Three stator coils of one motor phase must be joined to each other and to the supply lead.
- The conductor lies in a plastic channel 1.3 mm wide and 7 mm deep, from 15.55 to 16.85 mm radius. Coil leads of 0.3 mm rise along the channel's outer side.
- The coils' leads come up 120 degrees apart. At the first of them the supply lead, 0.75 mm², also arrives, from above.
- All joints are welded and must stand clear of the plastic. A lid lies 3 mm above the channel walls.
- The next conductors lie behind walls 1.5 mm thick. From their tabs, at the top of the wall, to this one down in its channel at least 5.5 mm of creepage is needed.
- Current: 1.4 A continuous, 7.5 A peak.
- Number a year: 3,000.

I make it a flat copper strip on edge, laser-cut with its tabs, rolled to 15.9 mm radius and tinned. Rolling is the only forming step, because the tabs rise in the plane of the strip.

The strip is 0.5 mm thick, which leaves 0.7 mm of the channel outside it for the coil leads. It is 2.2 mm high, so its edge lies 4.8 mm below the wall's top. With the wall's 1.5 mm that gives 6.3 mm of creepage. Even the whole phase current would load its 1.1 mm² with only 1.3 A/mm² continuously and 6.8 at peak.

Three tabs reach 9.5 mm, which is 2.5 mm over the channel and 0.5 mm under the lid. Each ends in a fork 1.6 mm deep that holds the wire for welding. The first is 3.4 mm wide with a 1.3 mm fork for the supply lead; the others are 2.4 mm with 0.6 mm. The hoop stops after the third tab.

The model, in build123d:

```python
"""Bus ring U."""

from math import degrees, pi
from build123d import *

SLOTS = 9
BUS_T = 0.5
BUS_H = 2.2
CHANNEL_W = 1.3
CHANNEL_H = 7
CHANNEL_WALL = 1.5
BUS_R = {name: 10.3 + (CHANNEL_W + CHANNEL_WALL) * k for k, name in enumerate("WVUN")}
COIL_TAB, LEAD_TAB, TAB_H, FORK_DEPTH = (2.4, 0.6), (3.4, 1.3), CHANNEL_H + 2.5, 1.6  # width of a tab and of its fork


def level(z):
    return Plane.XY.offset(z)


def sector(inner, outer, start, end, plane=Plane.XY):
    with BuildSketch(plane) as sketch:
        with BuildLine():
            near, far = CenterArc((0, 0), inner, start, end - start), CenterArc((0, 0), outer, start, end - start)
            Line(near @ 0, far @ 0)
            Line(near @ 1, far @ 1)
        make_face()
    return sketch.sketch


def bus_tabs(name):
    """A bus ring's tabs, one for each of its coils: how far along the strip, how wide, and the fork's width. A phase's first fork takes its lead too."""
    kinds = [COIL_TAB] * SLOTS if name == "N" else [LEAD_TAB, COIL_TAB, COIL_TAB]
    return [(kinds[0][0] / 2 + 2 * pi * BUS_R[name] * k / len(kinds), *kind) for k, kind in enumerate(kinds)]


name = "U"

r, tabs = BUS_R[name], bus_tabs(name)
strip = lambda start, end, z=0: sector(r - BUS_T / 2, r + BUS_T / 2, degrees(start / r), degrees(end / r), level(z))
with BuildPart() as part:
    extrude(strip(0, tabs[-1][0] + tabs[-1][1] / 2), BUS_H)
    for along, width, fork in tabs:
        extrude(strip(along - width / 2, along + width / 2), TAB_H)
        extrude(strip(along - fork / 2, along + fork / 2, TAB_H - FORK_DEPTH), FORK_DEPTH, mode=Mode.SUBTRACT)

result = part.part
```
